Drops of DNA or protein are read on this part, between two fixed optical probes. Sizes in mm, from its vertical axis and the chassis top.
- Probes: 316 steel tubes, 0.8 across with bores of 0.4 and 0.2, face to face on one level axis at height 40.2, gap 0.5. The fibres inside are 0.33 and 0.11 across and may lie 0.1 off line; the gap is set within 0.005 and must hold between 5 and 40 °C. Sleeves, 1.6 across, start 11.5 out.
- Chassis: M3 screws, ±8 along the probes.
- Case above: flat face at height 43.8 with a 25.4 opening, up to 1.5 off centre, sealed by a foam ring 31/25 squeezed to 2; nothing rigid may touch it.
1 µL must cover the fibres, 5 µL must fit, and none may creep under the probes. It's wiped 350,000 times, with water or ethanol, and pressed with up to 50 N. 1,000 a year.

The body is turned from 316 stainless, the same steel as the probe tubes. Over 35 °C the gap then changes by 0.5 mm × 16 × 10⁻⁶ × 35 = 0.3 µm.

Both probes sit in one 0.85 mm bore. With 0.025 mm round each, the tubes lie at most 0.05 mm off line. The fibres, bonded into the tubes, may lie another 0.035 and 0.045 mm off centre. That makes 0.13 mm, over the 0.1 mm allowed, so both probes must be turned for the most light before the epoxy sets. Set against each other, the offsets then leave at most 0.05 mm. The bore is gun-drilled while the blank is solid, and the reservoir is then turned down to its axis. That leaves the probes half sunk in the floor, where epoxy fills the gap below them.

The reservoir is a cone, 4.8 mm wide at the mouth, 1.6 mm at the floor and 1.2 mm deep. It holds 10 µL, and about 0.4 µL covers the fibres. The dish around it is 23 mm wide and rounded at the edge, so a tissue can follow it.

A shoulder at 41.8 mm carries the foam ring, centred by a 25 mm spigot that ends 0.8 mm below the case. With the case 1.5 mm off centre, at least 1.3 mm of the ring's width still seals.

The model, in CadQuery:

```python
"""Drop port."""

import math
import cadquery as cq

SPIGOT_D, SPIGOT_H = 25, 1.2  # the spigot centres the foam ring and ends below the case, which may lie 1.5 off centre
PORT_D, PORT_H, DISH_D, DISH_DEPTH, DISH_R = 31, 43, 23, 1.6, 3.5
DISH_FLOOR_D = DISH_D - 2 * math.sqrt(DISH_R ** 2 - (DISH_R - DISH_DEPTH) ** 2)
RESERVOIR_D = 4.8
RESERVOIR_FLOOR_D = 1.6
RESERVOIR_DEPTH = 1.2
PROBE_Z = PORT_H - DISH_DEPTH - RESERVOIR_DEPTH  # the probes lie half sunk in the floor, so nothing gets under them
PROBE_SEAT = 0.85
SLEEVE_SEAT = 1.65
SLEEVE_X = 11.5
PORT_SCREWS = [(-8, 0), (8, 0)]

M3_BLIND = ((3, 7), (2.5, 9))

dish, shoulder = PORT_H - DISH_DEPTH, PORT_H - SPIGOT_H
rim, floor = (DISH_D / 2, PORT_H), (DISH_FLOOR_D / 2, dish)

port = (
    cq.Workplane("XY")
    .circle(PORT_D / 2)
    .extrude(shoulder)
    .union(cq.Workplane("XY").circle(SPIGOT_D / 2).extrude(PORT_H))
    .faces(">Z")
    .edges()
    .chamfer(0.2)
)

dish_cutter = (
    cq.Workplane("YZ")
    .moveTo(*rim)
    .radiusArc(floor, DISH_R)
    .lineTo(RESERVOIR_D / 2, dish)
    .lineTo(RESERVOIR_FLOOR_D / 2, PROBE_Z)
    .lineTo(0, PROBE_Z)
    .lineTo(0, PORT_H)
    .close()
    .revolve(360, (0, 0, 0), (0, 1, 0))
)
port = port.cut(dish_cutter)

port = port.cut(
    cq.Workplane("YZ", origin=(0, 0, PROBE_Z)).circle(PROBE_SEAT / 2).extrude(PORT_D, both=True)
)
for s in (-1, 1):
    port = port.cut(
        cq.Workplane("YZ", origin=(s * (SLEEVE_X - 0.5), 0, PROBE_Z))
        .circle(SLEEVE_SEAT / 2)
        .extrude(s * PORT_D)
    )
for d, depth in M3_BLIND:
    port = port.cut(cq.Workplane("XY").pushPoints(PORT_SCREWS).circle(d / 2).extrude(depth))

result = port
```
